Please design the overlay that users press to run a bench reagent dispenser. It covers twelve snap domes and must keep water and 70 % ethanol off them. We need 500 a year. Positions are x/y in mm from the panel's centre.

- It lies in a recess of 99.6 x 157.6 with 3.3 corners.
- Domes are 8 across and rise 0.25 above the face that the overlay rests on. They snap at 3.4 N and travel 0.35.
- Dome centres: five in a row at y -10.5, x -30 to 30, 15 apart; two at 30.5/-35.5 and 30.5/-53.5; one at -5.5/-44 with four more round it, 13 away to each side.
- The supporting face is open from -40/-21 to 40/-3 and from -28.5/-67 to 40.5/-24. Between these, x -15.5 to 4.5 is open too.
- A display shows through a 74 x 56 opening centred at 0/28.5. The supporting face is a clear foil that runs unbroken across it, and the overlay can be glued to this foil.

Each key must give way by 0.35 mm and still be part of a closed skin. I use one sheet of PET film, 0.254 mm thick, which bends with the dome and stands wiping with ethanol. It runs unbroken over all twelve keys.

The film is formed over a tool that raises each key by 0.25 mm. That is just the height by which the domes stand proud, so they fill the hollows without being pressed. The sides of the keys slope, which takes 0.36 mm off each edge at the top. Even the triangular arrow keys, the tightest, keep a flat 8.3 mm across for the 8 mm dome.

The row has keys of 13 x 10 mm with 2 mm between them. The two single keys are round, 15 mm across, and the arrows point away from the key in their middle, so the groups differ in shape.

The outline is 99 x 157 mm, 0.3 mm clear of the recess all round. The display gets a 74 x 56 mm window. Liquid could creep under the film at the window and the rim, so the overlay is glued to the clear foil wherever it rests on it. The narrowest strip of glue that keeps liquid from the domes, between the window and the opening for the row of keys, is 3.5 mm wide and must have no gaps.

The part in CadQuery (millimetres):

```python
"""Keypad."""

import math
import cadquery as cq

KEYPAD_W = 99
KEYPAD_L = 157
FOIL = 0.254
EMBOSS = 0.25
WINDOW_W, WINDOW_L, WINDOW_V = 74, 56, 28.5
SOFT_KEYS = [(15 * i, -10.5) for i in range(-2, 3)]
OK_KEY, ARROW_REACH, RUN_KEYS = (-5.5, -44), 13, [(30.5, -35.5), (30.5, -53.5)]


def key_shapes():
    corners = [math.radians(a) for a in (0, 120, 240, 0)]
    arrow = [(9 * math.cos(a), 9 * math.sin(a)) for a in corners]
    arrow_places = [
        cq.Location((OK_KEY[0], OK_KEY[1], 0))
        * cq.Location((0, 0, 0), (0, 0, 1), 90 * i)
        * cq.Location((ARROW_REACH, 0, 0))
        for i in range(4)
    ]
    return (
        cq.Sketch()
        .push(SOFT_KEYS)
        .rect(13, 10)
        .reset()
        .push([OK_KEY])
        .rect(14, 13)
        .reset()
        .push(arrow_places)
        .polygon(arrow)
        .reset()
        .vertices()
        .fillet(1.5)
        .reset()
        .push(RUN_KEYS)
        .circle(7.5)
        .reset()
    )


def embossing(z):
    """The tapered keys, standing on height z."""
    return (
        cq.Workplane("XY", origin=(0, 0, z))
        .placeSketch(key_shapes())
        .extrude(EMBOSS, taper=55)
    )


def panel(t):
    window = (
        cq.Workplane("XY", origin=(0, WINDOW_V, 0))
        .rect(WINDOW_W, WINDOW_L)
        .extrude(t)
        .edges("|Z")
        .fillet(1.5)
    )
    return (
        cq.Workplane("XY")
        .rect(KEYPAD_W, KEYPAD_L)
        .extrude(t)
        .edges("|Z")
        .fillet(3)
        .cut(window)
    )


result = panel(FOIL).union(embossing(FOIL)).cut(embossing(0))
```
